On each face of a quadcopter's speed controller stand twelve power transistors, 6.15 x 5.15 mm and 1 mm high, in two rows 16.6 mm apart; each row is 34.2 mm long. Adhesive thermal pads 0.5 mm thick lie on the rows and hold the part that you design, which must shed up to 8.5 W into air that flows along the rows. Ceramic capacitors midway between the rows stand slightly higher than the transistors and must not be touched. Rubber grommets leave 24.5 mm of width, and the nearest plate is 5.4 mm from the board's face. On that plate, under the grommets, stand M3 nuts 2.4 mm high, whose corners leave 24.1 mm. 4,000 a year.

The air flows along the rows, so the fins can too, and then the part has one section from end to end. That suits an extrusion in 6063-T6, sawn to 35 mm and anodised.

It is 23 mm wide, which covers both rows and stays 0.75 mm from the grommets and 0.55 mm from the nuts' corners. Board to fin tips takes 1 + 0.5 + 3 = 4.5 mm, so 0.9 mm remains to the plate.

Nine fins, 1 mm thick with gaps of 1.75 mm, stand 2 mm high on a 1 mm base. They bring the surface in the air to about 2,000 mm², some 2.5 times that of a flat plate of the same size.

A channel 4.5 mm wide and 0.5 mm deep runs along the middle of the underside, over the capacitors. The base rises by the same 0.5 mm above it and keeps its thickness, so heat still crosses between the rows.

The part in CadQuery (millimetres):

```python
"""Bridge heat sink. Its underside lies on y = 0, its fins point to +y and its length runs along z; the heights called z in the profile are drawn along y."""

import cadquery as cq

COOLER_W = 23
COOLER_L = 35
COOLER_H = 3
COOLER_BASE = 1
COOLER_FIN = 1
COOLER_FINS = 9
COOLER_STEP = 0.5  # a channel in the base keeps it off the ceramic capacitors, which stand higher than the transistors


def cooler_profile():
    """A comb on the x axis, whose base steps up on both sides of the middle fin."""
    pitch = (COOLER_W - COOLER_FIN) / (COOLER_FINS - 1)
    fins = [(COOLER_W / 2 - k * pitch - across, z) for k in range(COOLER_FINS) for across, z in ((0, COOLER_BASE), (0, COOLER_H), (COOLER_FIN, COOLER_H), (COOLER_FIN, COOLER_BASE))]
    half = pitch - COOLER_FIN / 2
    fins = [(x, z + COOLER_STEP if z == COOLER_BASE and abs(x) < pitch else z) for x, z in fins]
    return [(COOLER_W / 2, 0), *fins[1:-1], (-COOLER_W / 2, 0), (-half, 0), (-half, COOLER_STEP), (half, COOLER_STEP), (half, 0)]


result = cq.Workplane("XY").polyline(cooler_profile()).close().extrude(COOLER_L / 2, both=True)
```
